Two counterweights on a gear shaper's crank head are moved round it by hand to suit each stroke. This part guides and holds them.

Datums: the head's outer face, and the direction of the crank pin as 0 degrees.
- Head: 140 diameter, 44 long. A removable cap fills it within 44.4 degrees either side of 0, and must stay free.
- Recesses for other screws reach from the outer face to 21.5 behind it.
- Weights: 22 thick, flush with the outer face, inner radius 76, each spanning 56 degrees. Their middles may travel from 83 to 149 degrees on each side, and no further.
- Clamps behind them have a lip from radius 72 to 77 that reaches forward to 33.5 behind the outer face, and a body outside radius 83. A slack clamp can drop back 2 mm, and must stay hooked.
- Each weight with its clamp: 2.2 kg at radius 107, at 1,000 rpm.
- Yearly need: 20.

At 1,000 rpm each weight pulls outward with 2.2 x 0.107 x 104.7² = 2.6 kN, so the clamps must be hooked in and not held by friction alone. I make a steel ring round the head, turned from C45 and then opened on the mill.

It is 140 inside, 166 outside and 16 wide, with its front 22 behind the head's face, just clear of the screw recesses. The gap of 90 degrees leaves the cap free.

A rebate in the back, 5 deep and out to radius 77, takes the clamps' lips. They reach 4.5 mm in, so a clamp that drops back 2 mm is still caught by 2.5.

With both weights furthest from the pin the ring is pulled toward 180 degrees with 4.4 kN. Four of its six countersunk M4 screws stand there, and carry about 1.3 kN each. The other two, at 72 degrees each side, are loaded most when the weights stand at 83 degrees: with the ring levering about the screw at 144, each takes up to 2.6 x sin 61° / sin 72° = 2.4 kN. An M4 with a countersunk head bears about 4 kN even in class 8.8.

Three M4 threads in the front, at 52 degrees each side and at 180, take screws whose heads stop the weights.

CAD program (build123d, mm):

```python
"""Weight rail. Z runs along the crankshaft, with the head's outer face at 355; X points toward the crank pin, at 0 degrees."""

import math
from build123d import *

HEAD_D = 140
RAIL_D, RAIL_Y, RAIL_GAP, RAIL_STOP = 166, (317, 333), 45, 52
RAIL_REBATE_D, RAIL_REBATE = 154, 5  # deeper than the 2 mm that a slack clamp can drop back
RAIL_SCREWS, RAIL_SCREW_Y, RAIL_SCREW_SINK = (72, 144, 162, 198, 216, 288), 326, 0.5
PITCH = {3: 0.5, 4: 0.7, 5: 0.8, 6: 1, 8: 1.25, 10: 1.5, 12: 1.75, 14: 2, 16: 2}
CLEAR = {3: 3.4, 4: 4.5, 5: 5.5, 6: 6.6, 8: 9, 10: 11, 12: 13.5, 16: 17.5}
FLAT_HEAD = {3: (6.72, 2), 4: (8.96, 2.5), 8: (17.92, 5)}  # ISO 10642: head, key
CUT = Mode.SUBTRACT
NEAR = Rot(90, 0, 0)
FRONT, FAR, REAR = (Rot(0, 0, angle) * NEAR for angle in (90, 180, 270))


def spin(angle):
    return Rot(0, 0, angle)


def lift(z):
    return Pos(0, 0, z)


def polar(radius, angle):
    return radius * math.cos(math.radians(angle)), radius * math.sin(math.radians(angle))


def mid(span):
    return sum(span) / 2


def size(span):
    return abs(span[1] - span[0])


def on(frames, places):
    """Each of the places in each of the frames."""
    return [frame * place for frame in (frames if isinstance(frames, list) else [frames]) for place in places]


RAIL_HOLES = [spin(angle) * Pos(RAIL_D / 2, 0, RAIL_SCREW_Y) * FRONT for angle in RAIL_SCREWS]
WEIGHT_RAIL_SCREWS, RAIL_STOP_R = on(RAIL_HOLES, [lift(-RAIL_SCREW_SINK)]), RAIL_D / 2 - 4
WEIGHT_STOPS = [Pos(*polar(RAIL_STOP_R, angle), RAIL_Y[1]) for angle in (RAIL_STOP, -RAIL_STOP, 180)]


def across(axis, span):
    """The sketch plane of a feature that runs along the axis over the span."""
    low, high = sorted(span)
    return {"x": Plane.YZ.offset(low), "y": Plane.XZ.offset(-high), "z": Plane.XY.offset(low)}[axis]


def barrel(axis, span, diameter, centre=(0, 0), mode=Mode.ADD):
    with BuildSketch(across(axis, span)) as outline:
        with Locations(centre):
            Circle(diameter / 2)
    extrude(outline.sketch, amount=size(span), mode=mode)


def sector(radii, half, span, middle=0, mode=Mode.ADD):
    with BuildSketch(Plane.XZ.rotated((0, 0, middle - half))) as section:
        with Locations((mid(radii), mid(span))):
            Rectangle(size(radii), size(span))
    revolve(section.sketch, Axis.Z, 2 * half, mode=mode)


def turned(points, mode=Mode.ADD, rounded=(), radius=0):
    """A profile of (radius, z), revolved about z; some of its corners may be rounded."""
    with BuildSketch(Plane.XZ) as section:
        Polygon(*points, align=None)
        if rounded:
            fillet([section.vertices().sort_by_distance(corner)[0] for corner in rounded], radius)
    revolve(section.sketch, Axis.Z, mode=mode)


def stepped(steps, edge=0, mode=Mode.ADD):
    """A stepped shaft or bore along z, both ends chamfered by edge."""
    rim = [(d / 2, z) for d, *span in steps for z in span]
    (r0, z0), (r1, z1) = rim[0], rim[-1]
    if edge:
        rim = [(r0 - edge, z0), (r0, z0 + edge), *rim[1:-1], (r1, z1 - edge), (r1 - edge, z1)]
    turned([(0, z0), *rim, (0, z1)], mode)


def tap(places, thread, length):
    """Tapped holes for screws of that length under the head."""
    depth = math.ceil(length + 1.5 * PITCH[thread])
    with BuildPart() as hole:
        stepped([(round(thread - PITCH[thread] + 0.01, 1), -math.ceil(depth + 3 * PITCH[thread]), -depth), (thread, -depth, 0)])
    with Locations(*places):
        add(hole.part, mode=CUT)


def countersunk(places, thread, depth, sink=0):
    """Holes for flat heads; the cone runs on by sink over them."""
    with Locations(*on(places, [lift(sink)])):
        CounterSinkHole(CLEAR[thread] / 2, FLAT_HEAD[thread][0] / 2 + sink, depth, counter_sink_angle=90)


with BuildPart() as rail:
    sector((HEAD_D / 2, RAIL_D / 2), 180 - RAIL_GAP, RAIL_Y, 180)
    barrel("z", (RAIL_Y[0], RAIL_Y[0] + RAIL_REBATE), RAIL_REBATE_D, mode=CUT)
    countersunk(WEIGHT_RAIL_SCREWS, 4, RAIL_D - HEAD_D, 2 * RAIL_SCREW_SINK)
    tap(WEIGHT_STOPS, 4, 8)

result = rail.part
```
